The roof of a small racing quadcopter carries the battery above and the video transmitter below. All positions are from the centre of the craft, x toward the tail.

- M2 standoffs: x = -25 and 39.2, y = ±9.
- Transmitter: M2 holes at x = -19.1 and 0.9, y = ±10.
- Two upright camera plates, with tabs 1.5 x 6.2 mm centred at x = -33.9, y = ±8.75.
- The camera pivots at x = -36.3, 7.3 mm below the roof's underside. Its lens reaches 7.9 mm from the pivot and must tilt 35° up.
- Propeller discs of 38.1 mm radius turn at roof height, centred at x = ±50.2, y = ±50.2.
- Battery leads rise through the space behind x = 38.5, within 3.5 mm of the centreline.
- A 45 g pack, strapped on, presses with 3 N at full thrust.

Build rate: 10,000 a year. Low mass matters.

The propeller discs shape this plate more than the load does. Its tail widens only as far as the rear standoffs need, and the rounded corners pass the discs with 2.1 mm to spare.

For strength I take 3 N in the middle of the 64 mm span: 3 x 64/4 = 48 N mm. The waist is about 16 mm wide less three 1.8 mm slots, so at 1.5 mm thick the stress stays under 13 MPa. Phenolic laminate carries that, and routing from sheet needs no tool of its own.

Small ears reach out to the transmitter's rear screws, and the waist lies between them and the tail. The slots take out about 0.5 g. The nose has a rounded notch 3.2 mm deep, into which the lens rises as the camera tilts. At the tail the middle is cut back to x = 37.6 for the battery leads. The tab slots are 1.6 mm wide, just over the 1.5 mm cutter, and hold the camera plates within 0.05 mm lengthwise.

The model, in build123d:

```python
"""Top plate."""

import math
from build123d import *

SIDES = (-1, 1)
M2_CLEAR = 2.2
PLATE_T = 1.5
FRONT_POST_X, REAR_POST_X, POST_Y = -25, 39.2, 9
POSTS = [(x, s * POST_Y) for x in (FRONT_POST_X, REAR_POST_X) for s in SIDES]
NOSE_X, NOSE_Y, NOTCH_X, NOTCH_Y = -41.5, 10.6, -37.8, 7.4
WINDOW_X, WINDOW_SIZE = -31, (5.4, 10.6)
CHEEK_GAP = 16
CHEEK_Y = (CHEEK_GAP + PLATE_T) / 2
TAB_X, TAB_L, TAB_PLAY, TAB_END_PLAY = -33.9, 6.2, 0.1, 0.05
SLOT_W, SLOT_Y = 1.8, 4.5
TOP_SLOTS = [(-21.5, 4.6, 0), (11, 35.4, 0), *[(a, b, s * SLOT_Y) for a, b in ((-18.4, 1.2), (15, 35.4)) for s in SIDES]]
VTX_X = -9.1
VTX_PATTERN = 20
VTX_HOLES = [(VTX_X + a * VTX_PATTERN / 2, b * VTX_PATTERN / 2) for a in SIDES for b in SIDES]


def outline(corners):
    """A face through corners (x, y, radius), each rounded to its radius."""
    with BuildSketch() as sketch:
        with BuildLine():
            Polyline(*[c[:2] for c in corners], close=True)
        make_face()
        for x, y, radius in corners:
            if radius:
                fillet(sketch.vertices().sort_by_distance((x, y, 0))[0], radius)
    face = sketch.face()
    return face if face.normal_at().Z > 0 else -face


def symmetric(half):
    """A face from the corners on its +y side."""
    return outline(half + [(x, -y, r) for x, y, r in reversed(half) if y])


def slots(rows, width):
    """Slots along x from rows of (start, end, y)."""
    return [Pos((a + b) / 2, y) * SlotOverall(b - a, width, mode=Mode.PRIVATE) for a, b, y in rows]


def nose():
    """The front corners that top and bottom plate share, with the notch for the lens."""
    return [(NOTCH_X + 1.5, 0, 11.5), (NOSE_X + 0.2, NOTCH_Y + 1.3, 0.8), (NOSE_X + 0.2, NOSE_Y, 0.8)]


def cage_openings():
    """The window over the camera's plug, the slots for the cheeks' tabs and the standoff holes."""
    wide = PLATE_T + TAB_PLAY
    long = TAB_L + TAB_END_PLAY + wide - math.sqrt(wide ** 2 - PLATE_T ** 2)  # the tab's corners meet the round ends
    return [Pos(WINDOW_X, 0) * RectangleRounded(*WINDOW_SIZE, 1.5, mode=Mode.PRIVATE),
            *slots([(TAB_X - long / 2, TAB_X + long / 2, s * CHEEK_Y) for s in SIDES], wide),
            *[Pos(p) * Circle(M2_CLEAR / 2, mode=Mode.PRIVATE) for p in POSTS]]


(front_x, _), (ear_x, _) = VTX_HOLES[0], VTX_HOLES[-1]
with BuildPart() as part:
    with BuildSketch():
        add(symmetric(nose() + [(front_x + 0.8, 13.4, 4), (-7, 9.4, 12), (ear_x - 2.4, 8.6, 0.9), (ear_x - 2.4, 12.4, 2.3), (ear_x + 2.4, 12.4, 2.3), (ear_x + 2.4, 8.3, 0.9),
                                (18, 7.9, 60), (REAR_POST_X + 2.3, 11.8, 2.2), (REAR_POST_X + 2.3, 7.2, 1.5), (REAR_POST_X - 1.6, 3.8, 2)]))
        add(cage_openings() + slots(TOP_SLOTS, SLOT_W), mode=Mode.SUBTRACT)
        with Locations(*VTX_HOLES):
            Circle(M2_CLEAR / 2, mode=Mode.SUBTRACT)
    extrude(amount=PLATE_T)

result = part.part
```
